Background: the foam pipe on a water cannon is a cast aluminium tube, left open at both ends after casting. Each end needs closing for good.

Requirements:
- The tube is 68 mm outside and 48 mm inside, cut square.
- Welded on all round, and tight at 16 bar.
- It stands free at the side of the cannon's head, where hands and cables pass, so it must have no sharp corner.
- Wet, and painted together with the tube.
- 80 a year.

Water pushes the plug off with 1.6 MPa × 1,810 mm² = 2.9 kN. Spread round a seam of 68 mm diameter that is little, so the weld and the outside decide the shape.

The plug is a solid disc of the tube's own 68 mm diameter. It butts on the end face, and its first 6 mm are straight, so the weld lands on the full diameter. From there two cones take it down to a flat of 36 mm, 19 mm from the tube, which leaves no square edge to catch a hand or a lead.

It is turned from 6061 bar, which welds to the cast tube, and parted off. There is no hollow and no spigot, so one clamping is enough.

The part in build123d (millimetres):

```python
"""Manifold end."""

from build123d import *

MANIFOLD_D = 68


def outline(*corners, mode=Mode.ADD):
    """Sketches a polygon; a third number rounds that corner."""
    face = Face(Wire.make_polygon([corner[:2] for corner in corners]))
    for u, v, *r in corners:
        if r and r[0]:
            face = face.fillet_2d(r[0], [face.vertices().sort_by_distance((u, v, 0))[0]])
    add(face, mode=mode)


def turned(*profile, on=Plane.XY, mode=Mode.ADD):
    """Revolves a profile of (radius, height) about the plane's z."""
    with BuildSketch(Plane(on.origin, on.x_dir, -on.y_dir)) as section:
        outline(*profile)
    revolve(section.sketch, Axis(on.origin, on.z_dir), mode=mode)


PLUG_PROFILE = [(0, 0), (MANIFOLD_D / 2, 0), (MANIFOLD_D / 2, 6), (MANIFOLD_D / 2 - 5, 14), (MANIFOLD_D / 2 - 16, 19), (0, 19)]

with BuildPart() as end:
    turned(*PLUG_PROFILE)

result = end.part
```
